One tray carries a drone's electronics between two 3 mm bulkheads whose faces are 258 mm apart; each has a slot of 24.3 x 3.3 mm on the centre line. Measured aft from the front bulkhead, the tray holds:
- a power board on four M3 posts, 63 x 79 mm, centred at 67.5;
- a flight controller on four M3 dampers, 32 x 80 mm, centred at 161.5;
- a heat spreader on two M3 posts, 12 mm each side, at 221.5;
- three taped units: 12 x 42 mm, 48 right at 89.5; 9 x 36 mm, 48 right at 43.5; 12 x 56 mm, 52 left at 78.5.

Together they weigh about 0.4 kg and see 3.8 g. The fuselage inside narrows from 180 to 114 mm. Everything is reached from above. Quantity: 100 a year.

A flat plate with holes suits laser-cut 3 mm birch plywood. The load is 0.4 x 9.81 x 3.8 = 15 N. Spread over the 258 mm span, it bends an 80 mm strip to about 4 MPa, so 3 mm is ample and needs no ribs.

The strip is 80 mm wide, which leaves space on both sides for leads. The taped units stand further out than that, up to 58 mm from the centre line, so the front part widens to a shelf of 124 x 92 mm.

A tab 24 mm wide at each end fills its bulkhead's slot and carries the tray while the glue sets. Ten holes of 3.2 mm take the M3 studs of posts and dampers, with nuts below. No hand reaches these once the tray is built in, so they go on first and are bonded to the plywood with epoxy, clear of the threads; posts and dampers then unscrew from above. All units stand on the upper side, where a hand can reach them.

The part in build123d (millimetres):

```python
"""Avionics tray. X runs right and Y forward from the drone's own origin, so the front bulkhead's aft face is at Y = -136.5; Z = 0 is the middle of the plate."""

from functools import cache
from build123d import *

PLY = 3  # plywood of the tray and the bulkheads
SIDES = (-1, 1)
BULKHEADS = (335, 84, -135, -396)  # middles of all four in the drone; the tray lies between the last two
TAB = 24
TRAY_WIDTH = 80
TRAY_SHELVES = (124, 92)
BOARD_Y = -204
BOARD_SCREWS = (63, 79)
AUTOPILOT_Y = -298
AUTOPILOT_SCREWS = (32, 80)
SPREADER_Y = -407
SPREADER_SCREWS = (12, 49)


def corners(width, length, at=(0, 0)):
    return [(at[0] + i * width / 2, at[1] + j * length / 2) for j in SIDES for i in SIDES]


BOARD_POSTS, AUTOPILOT_POSTS = corners(*BOARD_SCREWS, (0, BOARD_Y)), corners(*AUTOPILOT_SCREWS, (0, AUTOPILOT_Y))
SPREADER_POSTS = [(side * SPREADER_SCREWS[0], SPREADER_Y + SPREADER_SCREWS[1]) for side in SIDES]


def between(k):
    """Middle and clear length of the bay behind a bulkhead."""
    return (BULKHEADS[k] + BULKHEADS[k + 1]) / 2, BULKHEADS[k] - BULKHEADS[k + 1] - PLY


@cache
def make_avionics_tray():
    """Every unit stands on its upper side (+Z)"""
    middle, length = between(2)
    with BuildPart() as tray:
        with BuildSketch():
            with Locations((0, middle)):
                Rectangle(TRAY_WIDTH, length)
                Rectangle(TAB, length + 2 * PLY)
            with Locations((0, BOARD_Y)):
                RectangleRounded(*TRAY_SHELVES, 6)
            with Locations(*BOARD_POSTS, *SPREADER_POSTS, *AUTOPILOT_POSTS):
                Circle(1.6, mode=Mode.SUBTRACT)
        extrude(amount=PLY / 2, both=True)
    return tray.part


result = make_avionics_tray()
```
